Each of the two lid hinges on a portable console needs a cover over its moving parts and over a cable that passes beside them. Origin: the deck's top surface, below the hinge axis; x towards the case's side, y rear, z up.

- The axis runs along x at z 10. A steel curl, 9.5 mm in diameter, fills x 1.5 to 21.5. Its 6 mm shaft leaves towards +x.
- A 4 mm cable rises through the deck at x -8.5, y -2, and leaves towards -x along the axis.
- The lid has a notch 50 mm long, centred on x 0. As the lid turns, the notch's edge sweeps 11.5 mm from the axis.
- Stood on its back, the case rests on a plane at y 9.2, which the cover must not reach.
- The deck is 6.35 mm thick, with a 2.5 mm hole at x -1.7, y 0, open from below.
- One design serves both hinges. 1,000 a year.

This is a small closed shape needed a thousand times a year, so I mould it in PC-ABS with 1.5 mm walls and 1 degree of taper.

The box is 48 x 13.6 x 17 mm. It leaves 1 mm at each end of the notch and about 0.4 mm beside the curl. Even without its rounded edges, its top corners lie √(7² + 6.8²) = 9.8 mm from the axis, inside the 11.5 mm that the lid sweeps. Its rear face at y 6.8 stays 2.4 mm short of the resting plane.

Both ends have the same slot, open at the bottom, so the cover drops over shaft and cable. Its front and rear halves are alike, so the cover also fits the other hinge when turned half round. Each slot is 7.8 mm wide at the foot and 13.4 mm high.

A slim boss at x -1.7 stands between the cable and the curl. It takes a 2.2 mm tapping screw from under the deck, so no fastener shows.

CAD program (FreeCAD, mm):

```python
"""Hinge cover."""

import math

import FreeCAD as App
import Part
from FreeCAD import Vector

HINGE_X = 127
COVER = (48, 13.6, 17)
COVER_WALL = 1.5
AXIS_H = 10
SHAFT_D = 6
COVER_BOSS_X = 125.3


def fillet_top(shape, radius):
    """Round the top edges that run along X."""
    top = shape.BoundBox.ZMax
    edges = [
        e
        for e in shape.Edges
        if e.BoundBox.ZMin > top - 0.01 and e.BoundBox.XLength > e.BoundBox.YLength
    ]
    return shape.makeFillet(radius, edges)


def cover_body(wall):
    x = COVER[0] / 2 - wall
    y = COVER[1] / 2 - wall
    height = COVER[2] - wall
    inset = height * math.tan(math.radians(1))
    # A wedge narrows along Y, so stand it up
    body = Part.makeWedge(
        -x, 0, -y, -y + inset, -x + inset,
        x, height, y, y - inset, x - inset,
    )
    body.rotate(Vector(0, 0, 0), Vector(1, 0, 0), 90)
    return fillet_top(body, 3 - wall)


def cover_slots():
    """For the shaft at one end and the harness at the other."""
    height = AXIS_H + SHAFT_D / 2 + 0.4
    bottom = (SHAFT_D + 1.8) / 2
    top = bottom - height / math.tan(math.radians(87))
    x = -COVER[0]
    outline = Part.makePolygon([
        Vector(x, -bottom, 0),
        Vector(x, bottom, 0),
        Vector(x, top, height),
        Vector(x, -top, height),
        Vector(x, -bottom, 0),
    ])
    slot = Part.Face(outline).extrude(Vector(2 * COVER[0], 0, 0))
    return fillet_top(slot, 3)


boss_at = Vector(COVER_BOSS_X - HINGE_X, 0, 0)
boss = Part.makeCone(2, 2.2, COVER[2] - 1, boss_at)
boss_hole = Part.makeCone(0.95, 0.85, COVER[2] - COVER_WALL, boss_at)

result = (
    cover_body(0)
    .cut(cover_body(COVER_WALL))
    .cut(cover_slots())
    .fuse(boss)
    .cut(boss_hole)
)
Part.show(result)
```
